Housing of a four-jaw air gripper for dry indoor work, 2,000 a year. Millimetres; heights from the mounting face, angles from finger 1.
- Four fingers every 90°: feet 10.2×4.18, soles at 19.3, necks 5.18 wide.
- Cam: cross 22 across, arms 5.9 wide, from 19.0 to 25.4 over its travel; rod 6.99 below, O-ring 7×1.5.
- Piston from 5.1 to 13.8, lifting 2.2: seal 20.4 before entry, 20 working; skirt 19.2; cup 11.9, its floor at 10.2 being the upper stop.
- Cap 20.9×2.6 from 2.5, edges chamfered 0.2, O-ring 19×1; ring DIN 472 21×1.
- Cover 24.5×0.8, flush at 26.5; M2×5 screws, 19.3 circle, −45° and 135°.
- Mounting: spigot 21×1.2; 2 mm pin, radius 16, −90°; 34 circle, −33° and 147°, M4 from below or M3 from above.
- Two M5 air ports; two round 4 mm switches.
- 0.6 MPa; 52 N radially on a finger, 29 above its sole.

The switch grooves can run full length, so the blank is a sawn slice of 6061-T6 extrusion that already has them. It is turned from both ends, milled and broached, then hard anodised. Bore and rod guide are lapped, so seal and rod run on the body itself.

Two T-slots, 10.4 by 4.2 mm, go right across to let the broach through. Their 0.5 mm corner radii ease the lip roots, which carry the finger's tipping load. A gutter in each floor holds grease.

The rod guide is a collar, 11.4 mm across, that enters the piston's cup. Its end at 12.4 mm stops the piston after 2.2 mm. A 19.6 mm well round it takes the skirt and the upper air drilling. The lower drilling opens into a 20.6 mm entry, which the 20.4 mm seal passes untouched.

A 3.4 mm hole clears the M3 mounting screw, and its lower 8 mm is tapped M4. The M3 heads sit in open-sided pockets.

CAD program (CadQuery, mm):

```python
"""Body."""

from math import cos, radians, sin, tan
import cadquery as cq

BORE = 20
ROD_D = 7
LEAD_IN = 0.3
EDGE = 0.2
DRILL_POINT = 140
BODY_D, BODY_H = 40, 26.5
CROWN_D, CROWN_ANGLE = 35.5, 30  # the broad chamfer at the finger end
CROWN_Z = BODY_H - (BODY_D - CROWN_D) / 2 * tan(radians(CROWN_ANGLE))
SWITCH_ANGLES = (-90 - 34.5, -90 + 34.5)
SWITCH_HALF = ((15, 2.1), (17.7, 2.1), (18.1, 1.8), (18.8, 1.8), (21, 2.2))  # for a round 4 mm switch; radius and half width of floor, lip and mouth
MOUNT_PCD, MOUNT_ANGLE = 34, -33
MOUNT_HOLE, MOUNT_POCKET, MOUNT_SEAT_Z, MOUNT_FILLET = 3.4, 6.5, 21, 0.5  # for ISO 4762 M3 screws from the finger end
MOUNT_THREAD = 4
MOUNT_THREAD_DEPTH = 8
PIN_D = 2
PIN_DRILLED = 2.6
PIN_AT = (0, -16)
SLOT_Z, SLOT_W, SLOT_H, SLOT_R = 19.3, 10.4, 4.2, 0.5
NECK_W, GUTTER_DEPTH = 5.2, 0.4  # the neck slot runs on below the floor, and holds grease there
RECESS_D = 24.8
PLATE_T = 0.8
PLATE_Z = BODY_H - PLATE_T
SCREW_PCD, SCREW_ANGLE = 19.3, -45
SCREW_D, SCREW_PITCH, SCREW_TAPPED, SCREW_DRILLED = 2, 0.4, 4.9, 5.7  # M2
SCREW_RELIEF = 3  # countersink that clears the cone of the screw's head
POCKET_Z, POCKET_D = 18.7, 13  # the cam's room
POCKET_L, POCKET_W, POCKET_R = 23, 7, 2.2  # its four arms
MOUTH_D, MOUTH_Z = 21, 5  # 21 H9 centring recess and seat of the cap
RING_Z, RING_GROOVE_D, RING_GROOVE_W = 1.5, 22, 1.1  # DIN 472 groove
ENTRY_D, ENTRY_Z = 20.6, 6.5  # wider than the piston's seal, which passes the drilling untouched
CONE_L = 1.1  # 15 degree lead-in from there to the bore, ISO 3601-2
BORE_Z, GUIDE_D = 12.4, 11.4  # end of the bore, and of the collar that guides the rod
WELL_D, WELL_Z = 19.6, 16.4  # room round that collar for the piston's skirt
SEAL_GROOVE_W = 1.9
ROD_GROOVE_D, ROD_SEAL_Z = 9.6, 15.7
OPEN_PORT, CLOSE_PORT = (110, 6.1, 5.85), (70, 14.8, 15.8)  # angle, height, height of the drilling
PORT_THREAD, PORT_PITCH, PORT_TAPPED, PORT_DRILLED = 5, 0.8, 5, 6.3  # M5 x 0.8 air ports
PORT_FACE_D, PORT_FACE_R = 8, 19.5  # spot face for the gasket of an M5 fitting
DRILLING_D = 1
ON_FLOOR = (True, True, False)


def polar(radius, angle):
    return radius * cos(radians(angle)), radius * sin(radians(angle))


def port_plane(angle, z):
    """On a port's spot face, looking outward."""
    return cq.Plane(origin=(*polar(PORT_FACE_R, angle), z), xDir=(0, 0, 1), normal=(*polar(1, angle), 0))


def turned(points):
    """A profile of radii and heights, revolved about Z."""
    return cq.Workplane("XZ").polyline(points).close().revolve(360, (0, 0, 0), (0, 1, 0))


def tapped_hole(d, pitch, tapped, drilled, point=DRILL_POINT, sink=None):
    """The room of a blind thread below z = 0: countersink, thread, tap drill and its point."""
    r, core, mouth = d / 2, (d - pitch) / 2, (sink or d + EDGE) / 2
    tip = drilled + core / tan(radians(point / 2))
    return turned([(0, 0), (0, -tip), (core, -drilled), (core, -tapped), (r, -tapped), (r, r - mouth), (mouth, 0)])


def screw_pocket():
    """The room of a mounting screw's head above its seat at z = 0, open toward +X."""
    depth = BODY_H - MOUNT_SEAT_Z
    pocket = (
        cq.Workplane()
        .center(MOUNT_POCKET / 2, 0)
        .slot2D(2 * MOUNT_POCKET, MOUNT_POCKET)
        .extrude(depth)
        .faces("<Z")
        .edges()
        .fillet(MOUNT_FILLET)
    )
    rim = (
        cq.Workplane(origin=(MOUNT_POCKET / 2, 0, depth - LEAD_IN))
        .slot2D(2 * MOUNT_POCKET, MOUNT_POCKET)
        .extrude(2 * LEAD_IN, taper=-45)
    )
    return pocket.union(rim)


mount_pocket = screw_pocket()
screw_hole = tapped_hole(SCREW_D, SCREW_PITCH, SCREW_TAPPED, SCREW_DRILLED, sink=SCREW_RELIEF)
port_hole = tapped_hole(PORT_THREAD, PORT_PITCH, PORT_TAPPED, PORT_DRILLED, point=180)
outer, mouth, entry, bore, well, rod = (d / 2 for d in (BODY_D, MOUTH_D, ENTRY_D, BORE, WELL_D, ROD_D))

# Barrel, with the cylinder, the dividing wall and the end plate's recess
body = turned([
    (mouth + LEAD_IN, 0), (outer - EDGE, 0), (outer, EDGE), (outer, CROWN_Z), (CROWN_D / 2, BODY_H),
    (RECESS_D / 2, BODY_H), (RECESS_D / 2, PLATE_Z), (POCKET_D / 2, PLATE_Z), (POCKET_D / 2, POCKET_Z),
    (rod + LEAD_IN, POCKET_Z), (rod, POCKET_Z - LEAD_IN), (rod, BORE_Z), (well, BORE_Z), (bore, BORE_Z - bore + well),
    (bore, ENTRY_Z + CONE_L), (entry, ENTRY_Z), (entry, MOUTH_Z + mouth - entry), (mouth, MOUTH_Z),
    (mouth, RING_Z + RING_GROOVE_W + 2 * LEAD_IN), (mouth + LEAD_IN, RING_Z + RING_GROOVE_W),  # lead-in for the cap's O-ring
    (mouth, RING_Z + RING_GROOVE_W), (mouth, 2 * LEAD_IN),
])

# Well in the dividing wall, which leaves the rod's guide standing as a collar
body = body.cut(
    cq.Workplane(origin=(0, 0, BORE_Z)).circle(well).circle(GUIDE_D / 2).extrude(WELL_Z - BORE_Z)
)

# Grooves for the retaining ring and the rod seal
body = body.cut(
    cq.Workplane(origin=(0, 0, RING_Z)).cylinder(RING_GROOVE_W, RING_GROOVE_D / 2, centered=ON_FLOOR)
)
body = body.cut(cq.Workplane(origin=(0, 0, ROD_SEAL_Z)).cylinder(SEAL_GROOVE_W, ROD_GROOVE_D / 2))

# Switch grooves
switch_groove = (
    cq.Workplane()
    .polyline([(r, -w) for r, w in SWITCH_HALF] + list(SWITCH_HALF[::-1]))
    .close()
    .extrude(BODY_H)
)
for angle in SWITCH_ANGLES:
    body = body.cut(switch_groove.rotate((0, 0, 0), (0, 0, 1), angle))

# Two T-slots right across, with round corners and a gutter; the lips' lower edges are broken to clear the root of a finger's neck
slot = (
    cq.Workplane(origin=(0, 0, SLOT_Z))
    .box(2 * BODY_D, SLOT_W, SLOT_H, centered=ON_FLOOR)
    .edges("|X")
    .fillet(SLOT_R)
)
neck = cq.Workplane(origin=(0, 0, SLOT_Z - GUTTER_DEPTH)).box(2 * BODY_D, NECK_W, BODY_H, centered=ON_FLOOR)
lips = (
    cq.Workplane("YZ", origin=(0, 0, SLOT_Z + SLOT_H))
    .polyline([(-NECK_W / 2 - EDGE, 0), (NECK_W / 2 + EDGE, 0), (NECK_W / 2, EDGE), (-NECK_W / 2, EDGE)])
    .close()
    .extrude(BODY_D, both=True)
)
t_slot = slot.union(neck).union(lips)
body = body.cut(t_slot).cut(t_slot.rotate((0, 0, 0), (0, 0, 1), 90))

# Room for the cam's hooks
for length, width in ((POCKET_L, POCKET_W), (POCKET_W, POCKET_L)):
    body = body.cut(
        cq.Workplane(origin=(0, 0, POCKET_Z))
        .box(length, width, BODY_H, centered=ON_FLOOR)
        .edges("|Z")
        .fillet(POCKET_R)
    )

# Mounting: open pockets with chamfered rims and blended floors, through holes, threads from the base
mount_hole = turned([
    (0, 0), (MOUNT_THREAD / 2 + EDGE / 2, 0), (MOUNT_THREAD / 2, EDGE / 2), (MOUNT_THREAD / 2, MOUNT_THREAD_DEPTH),
    (MOUNT_HOLE / 2, MOUNT_THREAD_DEPTH), (MOUNT_HOLE / 2, BODY_H), (0, BODY_H),
])
for angle in (MOUNT_ANGLE, MOUNT_ANGLE + 180):
    body = body.cut(
        mount_pocket.translate((MOUNT_PCD / 2, 0, MOUNT_SEAT_Z)).rotate((0, 0, 0), (0, 0, 1), angle)
    )
    body = body.cut(mount_hole.translate((*polar(MOUNT_PCD / 2, angle), 0)))

# Pin hole
pin_hole = turned([(0, 0), (PIN_D / 2 + EDGE, 0), (PIN_D / 2, EDGE), (PIN_D / 2, PIN_DRILLED), (0, PIN_DRILLED)])
body = body.cut(pin_hole.translate((*PIN_AT, 0)))

# Threads for the end plate
for angle in (SCREW_ANGLE, SCREW_ANGLE + 180):
    body = body.cut(screw_hole.translate((*polar(SCREW_PCD / 2, angle), PLATE_Z)))

# Air ports and their drillings
for angle, z, drilling_z in (OPEN_PORT, CLOSE_PORT):
    port = port_plane(angle, z)
    body = body.cut(cq.Workplane(port).circle(PORT_FACE_D / 2).extrude(outer))
    body = body.cut(cq.Workplane(obj=port_hole.val().moved(port.location)))
    body = body.cut(
        cq.Workplane(port_plane(angle, drilling_z))
        .circle(DRILLING_D / 2)
        .extrude(-(PORT_FACE_R - well + LEAD_IN))
    )

result = body
```
